The propeller of a survey drone comes off by hand for transport, and this hub stays with it. It spins onto the motor's shaft, whose M8 x 1.25 right-hand thread stands from 2 to 12 mm above a flat seat of 34 mm diameter. The motor turns anticlockwise seen from above, at up to 3,500 rpm, with 2.4 N m and 73 N of upward thrust. Its controller never brakes it, but lets the propeller run out. The propeller's root is 6 mm thick and has a 12 mm centre bore and six 3.4 mm holes on a 19 mm circle; a 2 mm cap plate with the same holes lies on top. The hub must run true and must not unscrew in flight. Needed: 200 a year.

Air drag holds the propeller back while the shaft turns anticlockwise, so a right-hand thread tightens under drive. While the propeller runs out, only the motor's slight drag works against the tightened thread, so it needs no lock. With a controller that brakes, the propeller's inertia could unscrew the hub, so none may be fitted. The thread goes right through the hub and engages the shaft's full 10 mm.

The body is 36 mm across, a little over its seat, and easy to grip. It is 13.5 mm high, so the shaft's end stays 1.5 mm below the propeller's face. A spigot of 11.94 mm, 4 mm high, centres the propeller. Six M3 threads, 8 mm deep, clamp it under the cap; each screw's share of the torque is 2.4/(6 × 0.0095) = 42 N.

Seat, thread and spigot are turned from 6061 bar, and the holes are drilled in a jig. Six 7 mm pockets from below, 10.5 mm deep, lighten the rim. They lie between the screws and leave 1.7 mm of wall to the threads and 1.5 mm to the outside.

The part in CadQuery (millimetres):

```python
"""Right hub."""

import cadquery as cq

PROP_THREAD = 8
HUB_D, HUB_H, SPIGOT_D, SPIGOT_H = 36, 13.5, 12, 4
PROP_SCREW_R = 9.5
PROP_SCREWS = 6

HUB_OUTLINE = [(PROP_THREAD / 2, 0), (HUB_D / 2 - 0.6, 0), (HUB_D / 2, 0.6), (HUB_D / 2, HUB_H - 0.6), (HUB_D / 2 - 0.6, HUB_H), (SPIGOT_D / 2 - 0.03, HUB_H),
               (SPIGOT_D / 2 - 0.03, HUB_H + SPIGOT_H - 0.4), (SPIGOT_D / 2 - 0.43, HUB_H + SPIGOT_H), (PROP_THREAD / 2, HUB_H + SPIGOT_H)]
HUB_TAP, HUB_POCKET_D, HUB_POCKET_DEPTH = 8, 7, 10.5  # lightened from below

screw_holes = (
    cq.Workplane("XY", origin=(0, 0, HUB_H))
    .polarArray(PROP_SCREW_R, 0, 360, PROP_SCREWS)
    .circle(3 / 2)
    .extrude(-HUB_TAP)
)
pockets = (
    cq.Workplane("XY")
    .polarArray(13, 180 / PROP_SCREWS, 360, PROP_SCREWS)
    .circle(HUB_POCKET_D / 2)
    .extrude(HUB_POCKET_DEPTH)
)

hub = (
    cq.Workplane("XZ")
    .polyline(HUB_OUTLINE)
    .close()
    .revolve(360, (0, 0), (0, 1))
    .cut(screw_holes)
    .cut(pockets)
)

result = hub
```
